Beside a dispensing robot's deck, four docks for spare pump chips stand on a single support, which is this part. The arm finds them by position alone, also after they have been taken off for service. All in mm from the deck's centre, on its top; y to the rear.
- Below: an ear of the deck, x = -105 to -85 and y = -33 to 12.
- Above: the docks' floor, its underside 43 over the deck.
- Long M4 screws come up through the ear at (-99.0, -24.7) and (-92.5, -10.1), and end in threads in the docks' floor.
- Ear and floor both have 3.02 dowel holes, at least 5 deep, at (-89, -29) and (-101.5, 1).
- Pulling the arm off a chip lifts the farthest dock, at (-128, 30), with 7 N. Four full tubes beside the docks add 2.8 N downward.
- Reagent drips, ethanol and dilute bleach.
- One per machine, 300 a year.

The support has to put the docks back in the same place each time. I make it a solid block of aluminium 6061-T6, 20 x 38 mm and 43 high, milled standing. It fills the ear's width, and its dowels sit 32.5 mm apart, near opposite corners.

Each end has two holes of 2.98 mm for 3 mm dowels. They are a press fit, while the holes in deck and floor are a slip fit. The dowels therefore stay in the block when it comes off.

The two M4 screws pass right through in 4.5 mm holes and clamp ear, block and floor together. The block needs no threads of its own.

Strength hardly matters. 7 N at about 55 mm from the block's middle is 385 N mm; over 38 x 20²/6 = 2,530 mm³ that gives 0.15 MPa. The positions of the holes set the size.

Plain faces with 3 mm corner radii are easy to wipe. Polished nickel plate keeps bleach off the aluminium.

The model, in FreeCAD:

```python
"""Left tower."""

import FreeCAD as App
import Part
from FreeCAD import Vector
from math import acos, atan2, cos, degrees, dist, radians, sin

SIDES = (-1, 1)
CLEAR = {1.6: 1.8, 2: 2.4, 2.5: 2.9, 3: 3.4, 4: 4.5, 5: 5.5}
REAM_END = 0.3  # a pin driven home seats on the end of the reaming, so far above its hole's floor
DOWEL_PRESS = (2.98, 4 + REAM_END)


def polar(centre, radius, angle):
    return centre[0] + radius * cos(radians(angle)), centre[1] + radius * sin(radians(angle))


def bearing_to(start, end):
    return degrees(atan2(end[1] - start[1], end[0] - start[0]))


def local(frame, x, y):
    """A point given in a frame (x, y, angle)."""
    return polar(polar(frame, x, frame[2]), y, frame[2] + 90)


WIDTH = 170
FOOT_H, SLAB, WALL_H = 3, 8, 106
BASE_TOP = FOOT_H + SLAB
DECK_UNDER = BASE_TOP + WALL_H
DECK_TOP = DECK_UNDER + SLAB
SHOULDER_X = 15.5
SHOULDER_Y = 38
UPPER = 64
FORE = 84
SHOULDERS = {side: (side * SHOULDER_X, SHOULDER_Y) for side in SIDES}


def linkage(side, wrist):
    """The directions of one upper arm and its forearm for a place of the wrist, and their elbow."""
    shoulder = SHOULDERS[side]
    reach = dist(shoulder, wrist)
    upper = bearing_to(shoulder, wrist) + side * degrees(acos((UPPER ** 2 + reach ** 2 - FORE ** 2) / (2 * UPPER * reach)))
    elbow = polar(shoulder, UPPER, upper)
    return upper % 360 if side < 0 else (upper + 180) % 360 - 180, bearing_to(elbow, wrist), elbow


DOCKS = {side: [(*nose, linkage(-1, nose)[1]) for nose in noses] for side, noses in
         {-1: [(-83.5, -43), (-106, -26.5), (-123.5, -2), (-128, 30)], 1: [(108.5, -25), (112, 3)]}.items()}
FLOOR_Z = 168
TOWER_SCREWS = {-1: [local(DOCKS[-1][1], -4, 6), local(DOCKS[-1][1], -20, 7.2)],
                1: [local(DOCKS[1][0], -13, 6), local(DOCKS[1][1], -15, 6)]}
TOWER_DOWELS = {-1: [(-89, -29), (-101.5, 1)], 1: [(89, 8), (100, -29.5)]}  # at both ends
EAR_W = 20
EAR_FRONT = -33
LEFT_TOWER_REAR = 5


def bore(d, depth, spot, z):
    """A hole's cylinder that stands on the level z."""
    return Part.makeCylinder(d / 2, depth, Vector(*spot, z))


side = -1

height, rear = FLOOR_Z - DECK_TOP, LEFT_TOWER_REAR
column = Part.makeBox(EAR_W, rear - EAR_FRONT, height,
                      Vector(side * (WIDTH + EAR_W) / 2 - EAR_W / 2, EAR_FRONT, 0))
column = column.makeFillet(3, [e for e in column.Edges if e.BoundBox.ZLength > height / 2])

holes = [bore(CLEAR[4], height, spot, 0) for spot in TOWER_SCREWS[side]]
for spot in TOWER_DOWELS[side]:
    holes.append(bore(*DOWEL_PRESS, spot, height - DOWEL_PRESS[1]))
    holes.append(bore(*DOWEL_PRESS, spot, 0))

result = column.cut(holes)
Part.show(result)
```
